Design the rear half of a toy robot's red ray cannon, which glows from three lamps inside and hangs at the end of an arm. Distances run down from the arm's end face, on the cannon's axis in the parting plane. The arm's end wall is 1.6 mm thick and, once its two halves close, leaves an opening 11.3 mm wide and 10.3 mm deep that must hold the cannon without turning. A lamp board, 18 mm wide and 1.2 mm thick, lies from 7 to 48 mm down with its rear face in the parting plane. Its two leads, each 1 mm thick, come down from the arm through that opening. The front half has a boss at 31 mm for a 2.6 x 8 mm tapping screw, driven from behind through the board, and a 2 mm peg at 11 mm that stands 2 mm past the plane. The toy weighs 0.5 kg and falls 850 mm; 200,000 a year.

Light has to pass and the cannon often lands first, so this half is moulded in translucent red polycarbonate with a 1.6 mm wall. A square neck leads up to a flange 1.8 mm thick that reaches 1.8 mm past the neck. The arm's halves close round the neck and trap the flange; the flat sides stop the cannon from turning.

Two tubes rise from the rear wall to the parting plane. The one at 31 mm takes the screw: a 2.9 mm hole, with the head sunk to a seat 1.6 mm behind the plane, which leaves 6.4 mm of the screw for board and boss. The one at 11 mm is a socket, about 2.15 mm wide at its mouth, for the front's 2 mm peg. Both tubes bear on the board, so one screw closes the cannon and clamps the lamps. Half-round side caps, raised strips and three muzzle stubs give the outside its character, and all of them draw straight to the rear.

The model, in FreeCAD:

```python
"""Cannon back. z runs up, with the arm's end face at z = -38; y runs to the rear from the parting plane."""

import math
import FreeCAD as App
import Part
from FreeCAD import Vector

LEFT, RIGHT = 1, -1  # the robot's own hands
WALL = 1.6
DRAFT = 0.8
FINE_DRAFT = 0.6
NECK_DRAFT = 3  # where the mould's halves shut on each other
ELBOW_END = -38
DISC_Z = -53
CANNON = [(0, -37.75), (12.3, -38.3, 1), (14.2, -43), (16.6, -44, 1.5), (18, -50, 20), (21, -73, 40), (18.8, -83, 3), (15.7, -83.3),
          (15.4, -92, 1), (12.8, -92.3), (11.4, -100.5, 7), (7.6, -101.8), (0, -102)]
CANNON_NECK = (5.5, 5, 1.8)
CANNON_FLANGE = ELBOW_END + WALL + 0.4
CLEAR_D = 2.9
BOSS_D = 5.5
HEAD_ROOM = 5.5
WELL_D = 8.4
CANNON_SCREW, CANNON_PEG = (0, -69), (0, -49)


def facing(u, v, h):
    """Sketch in x and z; h runs from the seam toward the back."""
    return Vector(u, h, v)


def outline(points, h=0, at=facing):
    """A closed wire through corners (u, v) or (u, v, radius)."""
    corners = []
    for before, here, after in zip(points[-1:] + points[:-1], points, points[1:] + points[:1]):
        a, b, c = (at(p[0], p[1], h) for p in (before, here, after))
        if len(here) < 3 or not here[2]:
            corners.append((b, None, b))
            continue
        back, on = (a - b).normalize(), (c - b).normalize()
        half = back.getAngle(on) / 2
        run = min(here[2] / math.tan(half), 0.48 * (a - b).Length, 0.48 * (c - b).Length)
        crest = b + (back + on).normalize() * (run * (1 - math.sin(half)) / math.cos(half))
        corners.append((b + back * run, crest, b + on * run))
    edges = []
    for (start, crest, end), following in zip(corners, corners[1:] + corners[:1]):
        if crest is not None:
            edges.append(Part.Arc(start, crest, end).toShape())
        edges.append(Part.LineSegment(end, following[0]).toShape())
    return Part.Wire(edges)


def inward(points):
    """The inward normal of each side of an outline."""
    sides = list(zip(points, points[1:] + points[:1]))
    way = math.copysign(1, sum(a[0] * b[1] - b[0] * a[1] for a, b in sides))
    return [Vector(a[1] - b[1], b[0] - a[0], 0).normalize() * way for a, b in sides]


def inset(points, by):
    """The outline with its sides moved in, all by one amount or each by its own."""
    by = by if isinstance(by, list) else [by] * len(points)
    normals, moved = inward(points), []
    for k, p in enumerate(points):
        m, n, d, e = normals[k - 1], normals[k], by[k - 1], by[k]
        turn = m.x * n.y - m.y * n.x
        if abs(turn) > 0.3:
            step = Vector((d * n.y - e * m.y) / turn, (e * m.x - d * n.x) / turn, 0)
        else:
            step = (m + n).normalize() * ((d + e) / 2)
        convex = Vector(points[k - 1][0] - p[0], points[k - 1][1] - p[1], 0).dot(n) > 0
        radius = max(p[2] - (d + e) / 2 * (1 if convex else -1), 0.3) if len(p) > 2 and p[2] else 0
        moved.append((p[0] + step.x, p[1] + step.y, radius))
    return moved


def oblong(u0, u1, v0, v1, radius=0):
    return [(u0, v0, radius), (u1, v0, radius), (u1, v1, radius), (u0, v1, radius)]


def pad(points, h0, h1, draft=DRAFT):
    """A drafted extrusion that narrows from h0 to h1, and has the outline's size at the seam."""
    slope = math.tan(math.radians(draft))
    return Part.makeLoft([outline(inset(points, slope * h), h) for h in (h0, h1)], True, True)


def peg(u, v, d, h0, h1):
    """A round pin or hole of diameter d at h1, drafted wider toward h0."""
    start, end = facing(u, v, h0), facing(u, v, h1)
    flare = abs(h1 - h0) * math.tan(math.radians(FINE_DRAFT))
    return Part.makeCone(d / 2 + flare, d / 2, abs(h1 - h0), start, end - start)


def turned(profile, origin=Vector(0, 0, 0), axis=Vector(0, 0, 1), seam=Vector(0, -1, 0), wall=0):
    """A revolve of corners (r, h) or (r, h, radius). With wall: the room inside a profile that starts and ends on the axis."""
    if wall:
        profile = inset(profile, [wall] * (len(profile) - 1) + [0])
        profile = [(0, profile[0][1]), *profile[1:-1], (0, profile[-1][1])]
    face = Part.Face(outline(profile, 0, lambda r, h, _: origin + seam * r + axis * h))
    return face.revolve(origin, axis, 360)


def halved(bodies, past=0):
    """The bodies as one, cut off at the seam or a little past it."""
    keep = Part.makeBox(600, 200 + past, 600, Vector(-300, -past, -300))
    first, *rest = [solid for body in bodies for solid in body.common(keep).Solids]
    for body in rest:
        first = first.fuse(body)
    return first


def relief(skin, shapes, height):
    """Raised panels: the skin, moved outward by height, inside solids."""
    moved = skin.translated(Vector(0, height, 0))
    return [solid for shape in shapes for solid in moved.common(shape).Solids]


def button(x, z, rim, face, x0, x1, wall=0):
    """A round cap with a raised middle that stands sideways on the seam; x0 lies inside the body and x1 is its tip."""
    tall = abs(x1 - x0)
    profile = [(0, 0), (rim + 0.5, 0), (rim, tall - 2.6, 0.8), (face + 0.3, tall - 1.1), (face, tall - 0.1, 0.4), (0, tall)]
    if wall:
        profile = [(0, 0.5), (rim - wall + 0.4, 0.7), (rim - wall, tall - 2.7 - wall), (0, tall - 1 - wall)]
    return turned(profile, Vector(x + x0, 0, z), Vector(math.copysign(1, x1 - x0), 0, 0))


def cannon_skin(wall=0):
    bodies = [turned(CANNON, wall=wall)]
    bodies += [button(0, DISC_Z, 6.5, 3.6, 11 * hand, 21 * hand, wall) for hand in (LEFT, RIGHT)]
    return halved(bodies, wall / 4)


def well(x, z):
    """A tube from the back wall to the seam, in which the screw head sinks."""
    return peg(x, z, WELL_D + 0.2, 50, -1)


def well_hole(x, z):
    profile = [(0, -2), (BOSS_D / 2 + 0.25, -2), (BOSS_D / 2 + 0.08, 0), (CLEAR_D / 2, 0), (CLEAR_D / 2, WALL),
               (HEAD_ROOM / 2 - 0.1, WALL), (HEAD_ROOM / 2 + 0.5, 57), (0, 57)]
    return turned(profile, Vector(x, 0, z), Vector(0, 1, 0), Vector(0, 0, 1))


def neck(size, root, under):
    """A square neck that runs from root up to a flange, whose bearing face is at under."""
    w, d, reach = size
    flange = pad(oblong(-w - reach, w + reach, under, under + WALL + 0.2), 0, d + reach)
    return [pad(oblong(-w, w, root, under + 1), 0, d, NECK_DRAFT), flange]


def neck_hole(size, z0, z1):
    """The way through a neck."""
    return pad(oblong(-size[0] + WALL, size[0] - WALL, z0, z1), -1, size[1] - WALL, NECK_DRAFT)


room = cannon_skin(WALL)
room = room.cut(well(*CANNON_SCREW)).cut(peg(*CANNON_PEG, 4.4, 30, -1))
room = room.fuse(neck_hole(CANNON_NECK, ELBOW_END - 4, ELBOW_END + 6))

cannon = cannon_skin()
cannon = cannon.multiFuse(neck(CANNON_NECK, ELBOW_END - 1, CANNON_FLANGE))
cannon = cannon.multiFuse([pad(oblong(x - 1.9, x + 1.9, -104, -101, 0.9), 0, depth) for x, depth in ((-4.9, 4.5), (0, 6.6), (4.9, 4.5))])  # muzzles
flutes = [Part.makeBox(1.2, 58, 33, Vector(x - 0.6, 2, -80)) for x in (-10, 10)]
cannon = cannon.multiFuse(relief(turned(CANNON), flutes, 0.5)).removeSplitter()
cannon = cannon.cut(room)
cannon = cannon.cut(well_hole(*CANNON_SCREW)).cut(peg(*CANNON_PEG, 1.84, -1, 15))

result = cannon
Part.show(result)
```
